Datum: the base axis is x = y = 0; z is measured from the robot's foot.

- Carries a robot's column sideways from its turning base.
- Below: reducer output face at z = 203, 140 mm pilot, twelve M6 on a 122 mm circle tightened from above, a 6 mm dowel at radius 61. The still reducer flange, 170 mm across, reaches from z = 150 to 178, and the heads of its twelve M6 screws to z = 184 and radius 84; the base's top is at z = 149.
- Above: column foot at z = 350, about 203 x 144 mm, with threads for eight M8 at (±45, ±49.5) and (±72, ±18) and 6 mm dowels at (±72, 0), all measured from x = -18, y = 287.5.
- Cables rise through the base axis into the column.
- Sheet covers: M4 at (0, -79), (-81, 80), (71, 80); two more at x = -106 and 62 on a 45° face under the column.
- The elbow sweeps above z = 420.
- Load: 450 N m of twist along y, 395 N m about z.
- 400 a year.

The twist along y decides the shape. A closed box with a 10 mm roof sees 450,000 / (2 x 162 x 76 x 10) = 2 MPa of shear; an open channel would see about 30 MPa and twist far more. So the crank is a hollow A356 sand casting with walls of 10 to 12 mm, but 4.25 mm at the skirt, and open only where hands and cables need it.

A 140 mm window over the base axis lets a key reach the M6 screws, whose heads end at radius 66. Under it a 12 mm floor sits on the reducer output. A skirt of 171.5 mm bore hides the still flange with 0.75 mm of room, and stops 2 mm above the base.

The column's M8 screws go in from below, through 16 mm ways in the crank's underside, and clamp 22 mm of flange. A 120 x 77 mm opening inside the bolt pattern passes the cables. The roof climbs at 13° toward the column and stays far below the elbow.

The model, in CadQuery:

```python
"""First link crank."""

import math
import cadquery as cq

SHOULDER_Z = 860
SHOULDER_OFFSET = 150
DRAFT = 1.2
LEAD_IN = 0.5
PILOT_DEPTH = 2.5
BOSS_R, BOSS_H = 7, 16
PITCH = {3: 0.5, 4: 0.7, 5: 0.8, 6: 1, 8: 1.25, 10: 1, 12: 1.75}
CLEARANCE = {3: 3.4, 4: 4.5, 5: 5.5, 6: 6.6, 8: 9, 12: 13.5}
J1_SEAT = 150
HUB_R, HUB_BOTTOM, CRANK_TOP, CRANK_KNEE, CRANK_SLOPE, FACET = 90, 151, 288, 50, 13, 20
COLUMN_FACE, COLUMN_BACK, COLUMN_EDGE = 216, 360, 48
JOINT_Z = 350  # crank and column are two castings, so that each stands under the spindle; they meet in a fine seam
JOINT_AT = (-18, 287.5)
JOINT_OPENING = (120, 77, 12)
CRANK_FLANGE = 24
JOINT_GRIP = 22
BOLT_WAY_D = 16
BOLT_WAY_TOP = 261
HUB_WALL = 10
COLUMN_WALL = 12
COLUMN_LIP = 10
SKIRT_D = 171.5
CRANK_WINDOW_R = 70
COLUMN = [(-56, 287, 55), (0, 285.5, 55), (26, 287, 55), (-38, 765, 88), (-SHOULDER_OFFSET, SHOULDER_Z, 88)]
CRANK_ROOT = [(-67, 215, 20), (0, 213, 20), (67, 215, 20), (67, 765, 20), (-67, SHOULDER_Z, 20)]
CRANK_SCREWS = [(0, -79), (-81, 80), (71, 80)]
FACET_SCREWS = [-106, 62]
R40 = {"out_d": 140, "height": 53, "shaft_d": 59, "out_circle": 122, "screw": 6, "count": 12, "web": 12}


def polar(radius, degrees):
    return radius * math.cos(math.radians(degrees)), radius * math.sin(math.radians(degrees))


def ring(circle, count, start=0):
    """Points on a bolt circle."""
    return [polar(circle / 2, start + 360 * k / count) for k in range(count)]


def corners(half_x, half_y, x=0, y=0):
    return [(x + a * half_x, y + b * half_y) for a, b in ((-1, -1), (1, -1), (1, 1), (-1, 1))]


def level(z, way=1, x=0, y=0):
    """A plane across z, looking up or down."""
    return cq.Plane(origin=(x, y, z), xDir=(1, 0, 0), normal=(0, 0, way))


def outline(y, circles, inset=0):
    """The wire across y of arcs on the circles and their common tangents."""
    rounds = [(x, z, r - inset) for x, z, r in circles]
    following = rounds[1:] + rounds[:1]
    normals = [math.degrees(math.atan2(bz - az, bx - ax) - math.acos((ra - rb) / math.hypot(bx - ax, bz - az)))
               for (ax, az, ra), (bx, bz, rb) in zip(rounds, following)]

    def on(circle, degrees):
        x, z, r = circle
        dx, dz = polar(r, degrees)
        return x + dx, z + dz

    path = cq.Workplane("XZ", origin=(0, y, 0)).moveTo(*on(rounds[0], normals[-1]))
    for k, (a, b) in enumerate(zip(rounds, following)):
        turn = (normals[k] - normals[k - 1]) % 360
        path = path.threePointArc(on(a, normals[k - 1] + turn / 2), on(a, normals[k - 1] + turn)).lineTo(*on(b, normals[k]))
    return path.wire().val()


def ruled(*wires):
    return cq.Workplane(obj=cq.Solid.makeLoft(list(wires), True))


def disc(z, radius, height):
    return cq.Workplane(level(z)).circle(radius).extrude(height)


def slab(z, height):
    """All the space over or under z."""
    return cq.Workplane(level(z)).rect(1200, 1200).extrude(height)


def turned(*profile):
    """A profile of (radius, height) points, revolved about z."""
    return cq.Workplane("XZ").polyline(profile).close().revolve().val()


def placed(plane, points, solid):
    """Copies of a solid at points on a plane."""
    return cq.Workplane(plane).pushPoints(points).eachpoint(lambda loc: solid.moved(loc), True)


def posts(plane, points, height, radius=BOSS_R):
    """Bosses whose tops lie on a plane."""
    return placed(plane, points, turned((0, 0), (radius, 0), (radius + height * 0.03, -height), (0, -height)))


CENTRE = [(0, 0)]


def drill(body, *patterns):
    """Cuts patterns of holes from a body."""
    for plane, points, d, depth, kind in patterns:
        r = d / 2
        mouth = [(r + LEAD_IN, 0), (r, -LEAD_IN)] if kind == "seat" else [(r, 0)]
        floor = [(0, -depth)]
        if kind == "tap":
            core, core_depth = (d - PITCH[d]) / 2, depth + 3 * PITCH[d]
            floor = [(core, -depth), (core, -core_depth), (0, -core_depth - core * math.tan(math.radians(20)))]
        cutter = turned((0, 0), *mouth, (r, -depth), *floor)
        body = body.cut(placed(plane, points, cutter), clean=False)
    return body


OUTPUT_Z = J1_SEAT + R40["height"]
WEB_Z = OUTPUT_Z + R40["web"]
UNDER_OUTPUT = level(OUTPUT_Z, -1)
FACET_Y = COLUMN_FACE - FACET
FACET_Z = CRANK_TOP + (FACET_Y - CRANK_KNEE) * math.tan(math.radians(CRANK_SLOPE))
SLOPE = cq.Plane(cq.Location((0, CRANK_KNEE, CRANK_TOP), (1, 0, 0), CRANK_SLOPE) * cq.Location((0, -CRANK_KNEE, 0)))
JOINT = level(JOINT_Z, 1, *JOINT_AT)
JOINT_BOLTS, JOINT_DOWELS = corners(45, 49.5) + corners(72, 18), [(-72, 0), (72, 0)]
KNEE_DEPTH, BOLT_WAY_BOSSES = JOINT_Z - min(z - r for _, z, r in COLUMN), level(BOLT_WAY_TOP, 1, *JOINT_AT)
# Each pattern of holes: plane, points, diameter, depth, kind.
CRANK_HOLES = {"skirt": (level(HUB_BOTTOM, -1), CENTRE, SKIRT_D, OUTPUT_Z - PILOT_DEPTH - HUB_BOTTOM - 10, "pocket"),
               "J1 output recess": (level(OUTPUT_Z - PILOT_DEPTH, -1), CENTRE, R40["out_d"], PILOT_DEPTH, "seat"),
               "J1 cable bore": (UNDER_OUTPUT, CENTRE, R40["shaft_d"] + 5, R40["web"], "pocket"),
               "J1 output screws": (UNDER_OUTPUT, ring(R40["out_circle"], R40["count"], 180 / R40["count"]), CLEARANCE[R40["screw"]], R40["web"], "drill"),
               "J1 dowel": (UNDER_OUTPUT, [(-R40["out_circle"] / 2, 0)], R40["screw"] + 0.1, R40["web"], "drill"),
               "joint bolts": (JOINT, JOINT_BOLTS, CLEARANCE[8], JOINT_GRIP, "drill"),
               "bolt ways and spot faces": (level(JOINT_Z - KNEE_DEPTH, -1, *JOINT_AT), JOINT_BOLTS, BOLT_WAY_D, KNEE_DEPTH - JOINT_GRIP, "sink"),
               "joint dowels": (JOINT, JOINT_DOWELS, 5.99, 8, "ream"),
               "crank cover, front": (level(CRANK_TOP), CRANK_SCREWS[:1], 4, 9, "tap"),
               "crank cover, slope": (SLOPE, CRANK_SCREWS[1:], 4, 9, "tap"),
               "column cover, lip": (cq.Plane((0, FACET_Y, FACET_Z), (1, 0, 0), (0, -1, 1)), [(x, 13) for x in FACET_SCREWS], 4, 9, "tap")}


def above_crank(inset=0):
    """The air over the crank's top and its facet, in front of the column."""
    drop, beyond = inset / math.cos(math.radians(CRANK_SLOPE)), COLUMN_FACE + 30
    run = (inset * math.sqrt(2) - drop) / (1 - math.tan(math.radians(CRANK_SLOPE)))
    y, z = FACET_Y + run, FACET_Z + run - inset * math.sqrt(2)
    knee = CRANK_KNEE + inset * math.tan(math.radians(CRANK_SLOPE / 2))
    points = [(-100, CRANK_TOP - inset), (knee, CRANK_TOP - inset), (y, z), (beyond, z + beyond - y), (beyond, 1000), (-100, 1000)]
    return cq.Workplane("YZ", origin=(-300, 0, 0)).polyline(points).close().extrude(600)


def column_skin(wall=0):
    """The column's outside, or its inside behind the front wall."""
    front, back = COLUMN_FACE + COLUMN_LIP * bool(wall), COLUMN_BACK - wall
    narrowing = (back - front) * math.tan(math.radians(DRAFT))
    skin = ruled(outline(front, COLUMN, wall), outline(back, COLUMN, wall + narrowing))
    return skin.faces(">Y").edges().fillet(COLUMN_EDGE - wall)


def crank_body():
    return (
        ruled(outline(0, CRANK_ROOT), outline(COLUMN_FACE, COLUMN))
        .union(disc(HUB_BOTTOM, HUB_R, 200))
        .cut(above_crank())
        .union(column_skin())
        .cut(slab(JOINT_Z, 1000))
    )


def crank_room():
    room = (
        ruled(outline(0, CRANK_ROOT, COLUMN_WALL), outline(COLUMN_FACE + COLUMN_LIP, COLUMN, COLUMN_WALL))
        .cut(slab(WEB_Z, -200))
        .union(disc(WEB_Z, HUB_R - HUB_WALL, 150))
        .cut(above_crank(COLUMN_LIP))
        .union(column_skin(COLUMN_WALL))
        .cut(slab(JOINT_Z - CRANK_FLANGE, 1000))
    )
    for name in ("crank cover, front", "crank cover, slope", "column cover, lip"):
        plane, points = CRANK_HOLES[name][:2]
        room = room.cut(posts(plane, points, BOSS_H))
    room = room.cut(posts(BOLT_WAY_BOSSES, JOINT_BOLTS, 20, BOLT_WAY_D / 2 + 4.5))
    width, height, radius = JOINT_OPENING
    opening = cq.Workplane(JOINT).rect(width, height).extrude(CRANK_FLANGE + 1, both=True).edges("|Z").fillet(radius)
    return (
        room.union(disc(WEB_Z, CRANK_WINDOW_R, 100))
        .union(opening)
        .union(disc(HUB_BOTTOM, SKIRT_D / 2 - 2, OUTPUT_Z - PILOT_DEPTH - HUB_BOTTOM))
        .union(disc(HUB_BOTTOM, R40["shaft_d"] / 2 - 1, 70))
    )


result = drill(crank_body().cut(crank_room()), *CRANK_HOLES.values())
```
